Please design the sill that carries a kitchen range's base from its front leg to its rear leg. The base is a tray of 1.5 mm galvanised sheet. Measure from the tray's upper face and from the outer face of its front flange. The rear flange's outer face is at 618 mm; both flanges have 1.5 mm inside bends. The legs are under the tray, centred at 49 and 569 mm, and are 60 mm wide across the sill.

The oven's rear foot comes down on the sill 20 mm above the tray, held by a 4.2 mm tapping screw on the centre line at 480 mm. On the inner side the tray is cut away 57 mm from the centre line. A back plate, at 559 mm, ends 35 mm from the centre line with its lower edge 4 mm above the tray.

Half of the loaded range, 1,150 N, can rest on one sill, at worst midway between the legs. Dry, warm place. 6,000 a year.

A flat tray would sag over the 520 mm between the legs, so the sill has to add height. I fold a hat section from the tray's own 1.5 mm galvanised sheet: 20 mm high to meet the oven's foot, and 60 mm wide inside, so that its walls stand close over the legs' sides.

With 1,150 N in the middle, the moment is 1,150 x 520 / 4 = 150 N·m. The section modulus is about 1,390 mm³, which gives 108 MPa even without the tray's help.

The lips are 24 mm wide, which leaves flat room for spot welds to the tray. They end 54 mm from the centre line, short of the cut-out, and at 1.5 mm thick they pass under the back plate. The sill is 610 mm long, so each end stays 2.5 mm from a flange and clear of its bend. One 3.2 mm pilot hole takes the oven's screw.

CAD program (OpenSCAD, mm):

```openscad
/*
Sill. The tray's upper face is at z = DECK (72.5), the outer face of its front flange at y = FRONT + T (51), and the sill's centre line at x = 0.
*/

$fn = 96;
eps = 0.01;

T = 1; // sheet of the panels round the tray; the sill's own is BASE_T
SKIRT = 70;
// face of the panel in front of the tray, and outer face of the tray's rear flange
FRONT = 50;
REAR = 669;
BASE_T = 1.5;
BASE_Z = SKIRT + T;
DECK = BASE_Z + BASE_T;
LEG_W = 60;
LEG_LIP = 24;
SILL_TOP = DECK + 20;
PILOT = 3.2;
OVEN_Y = 511;

x = LEG_W / 2;
z = SILL_TOP - BASE_T;
y0 = FRONT + 5;
y1 = REAR - 4;

r_in = BASE_T;      // inside of the bends
r_out = 2 * BASE_T; // outside of the bends

function arc(centre, r, from, to, steps = $fn / 4) = [
    for (i = [0 : steps])
        let (a = from + (to - from) * i / steps)
        centre + r * [cos(a), sin(a)]
];

// one face of the sheet, from the left lip to the right one
function face(lip_z, r_foot, r_top) = concat(
    [[-x - LEG_LIP, lip_z]],
    arc([-x - r_out, DECK + r_out], r_foot, -90, 0),
    arc([-x + r_in, z - r_in], r_top, 180, 90),
    arc([x - r_in, z - r_in], r_top, 90, 0),
    arc([x + r_out, DECK + r_out], r_foot, 180, 270),
    [[x + LEG_LIP, lip_z]]
);

function reverse(points) = [for (i = [len(points) - 1 : -1 : 0]) points[i]];

lower = face(DECK, r_out, r_in);
upper = face(DECK + BASE_T, r_in, r_out);

module sill() {
    difference() {
        translate([0, y1, 0])
            rotate([90, 0, 0])
                linear_extrude(height = y1 - y0)
                    polygon(concat(lower, reverse(upper)));

        // screw of the oven's foot
        translate([0, OVEN_Y + 20, z - eps])
            cylinder(d = PILOT, h = BASE_T + 2 * eps);
    }
}

sill();
```
